We want a tyre for a rover that steers by skidding, on paving, hall floors and grass. It holds no air: a separate firm foam ring, folded in through the bore, fills it and carries the load.

Measure z outward along the axle from the middle of the tread; the ground is 85 mm below the axle. The hub is a 120 mm drum. Inboard, the tyre is glued to the drum, and a 128 mm ring stops it at z = -40. Outboard, the tyre is gripped between a face at z = 33 and a plate at z = 35.5, both 90 mm across, around a 78 mm spigot. The arm comes no nearer than z = -57.

Each wheel carries 98 N, with bumps to 700 N and strong side forces in turns. Plan for 800 a year.

Skidding wears and tugs at the tread, so I choose natural rubber, moulded in one piece over a solid core. The core is about 163 mm across and leaves through the 120 mm bore; the rubber must stretch by about 36%.

The tyre is 170 mm across and 84 mm wide. The foam carries the load, so the walls stay thin: 3.4 mm at the tread and 2.5 mm at the sides. The crown falls away at 7° beyond the middle 28 mm, and the shoulders have a 13 mm radius, so the edges bite less in a turn.

Chevron grooves 1.2 mm deep leave 2.2 mm of rubber beneath. The outboard bead is 3 mm thick, so the plate squeezes it by 0.5 mm. The inboard bead sits on the drum against the ring. The ring stops it only inboard; the glue on the drum holds it when a turn pulls it outboard.

CAD program (CadQuery, mm):

```python
"""Tyre."""

from math import radians, tan
import cadquery as cq

TYRE_R, TYRE_W = 85, 84
CROWN_W, CROWN_R, CROWN_SLOPE, SHOULDER_R = 28, 75, 7, 13
TREAD_T, SIDEWALL_T, GROOVE_DEPTH, GROOVE_W, TREAD_PITCHES = 3.4, 2.5, 1.2, 1.6, 36
CHEVRON = [(-3.5, 6), (3.5, 17), (-5.5, 39)]
TREAD_LINES = (-25, 0, 25)
INNER_BEAD_Z, OUTER_BEAD_Z, BEAD_T = -28, 33, 3
BARREL_D = 120
FLANGE_D = 120
FLANGE_Z = -40
RING_D = 128
SPIGOT_D = 78
FACE_D = 90


def both(half):
    """A symmetric outline from its +x half."""
    return [*half, *[(-p[0], *p[1:]) for p in reversed(half)]]


def outline(points):
    """A polygon sketch; a point's third number is the radius of that corner."""
    corners = [p[:2] for p in points]
    shape = cq.Sketch().polygon([*corners, corners[0]])
    for x, y, *own in points:
        if own:
            shape = shape.vertices(cq.selectors.NearestToPointSelector((x, y, 0))).fillet(own[0]).reset()
    return shape


def turned(profile):
    """Revolves (radius, z) points about z."""
    return cq.Workplane("XZ").placeSketch(outline(profile)).revolve(360, (0, 0, 0), (0, 1, 0))


def ring(bore, outside, z0, z1):
    return cq.Workplane("XY", origin=(0, 0, z0)).circle(outside / 2).circle(bore / 2).extrude(z1 - z0)


def tread_radius(z):
    return TYRE_R - max(abs(z) - CROWN_W / 2, 0) * tan(radians(CROWN_SLOPE))


def tyre_arch(side=0, tread=0):
    """Shoulders and crown, so far inside the sidewalls and the tread."""
    half = [(CROWN_W / 2, CROWN_R), (TYRE_W / 2 - side, SHOULDER_R - side)]
    return [(tread_radius(z) - tread, z, radius) for z, radius in sorted(both(half))]


def tyre_room():
    half, lip = TYRE_W / 2 - SIDEWALL_T, BARREL_D / 2 + SIDEWALL_T
    return [(BARREL_D / 2, INNER_BEAD_Z), (lip, INNER_BEAD_Z, 1), (lip, -34, 2), (66.5, -half, 2), *tyre_arch(SIDEWALL_T, TREAD_T),
            (60, half, 12), (53, half - 2)]


half, bead = TYRE_W / 2, OUTER_BEAD_Z + BEAD_T

groove = cq.Workplane("YZ", origin=(TYRE_R - 12, 0, 0))
for way in (1, -1):
    groove = groove.polyline(
        [*[(way * y, way * z) for y, z in CHEVRON], *[(way * (y + GROOVE_W), way * z) for y, z in reversed(CHEVRON)]]
    ).close()
groove = groove.extrude(14).cut(
    cq.Workplane("XZ")
    .polyline([(0, -half), *[p[:2] for p in tyre_arch(0, GROOVE_DEPTH)], (0, half)])
    .close()
    .extrude(10, both=True)
)
grooves = (
    cq.Workplane("XY")
    .polarArray(0, 180 / TREAD_PITCHES, 360, TREAD_PITCHES)
    .eachpoint(lambda loc: groove.val().moved(loc))
)

tyre = turned([(FLANGE_D / 2, FLANGE_Z), (RING_D / 2 + 0.5, FLANGE_Z), (RING_D / 2 + 2, -half, 2), *tyre_arch(), (59.5, half, 14),
               (FACE_D / 2 + 1.5, bead + 2.5), (FACE_D / 2 + 0.5, bead), (SPIGOT_D / 2, bead), (SPIGOT_D / 2, OUTER_BEAD_Z),
               (FACE_D / 2 + 2, OUTER_BEAD_Z), (FACE_D / 2 + 3.5, bead), *reversed(tyre_room())])
for z in TREAD_LINES:
    tyre = tyre.cut(ring(2 * (tread_radius(z) - 1), 2 * TYRE_R + 2, z - 0.6, z + 0.6))

result = tyre.cut(grooves)
```
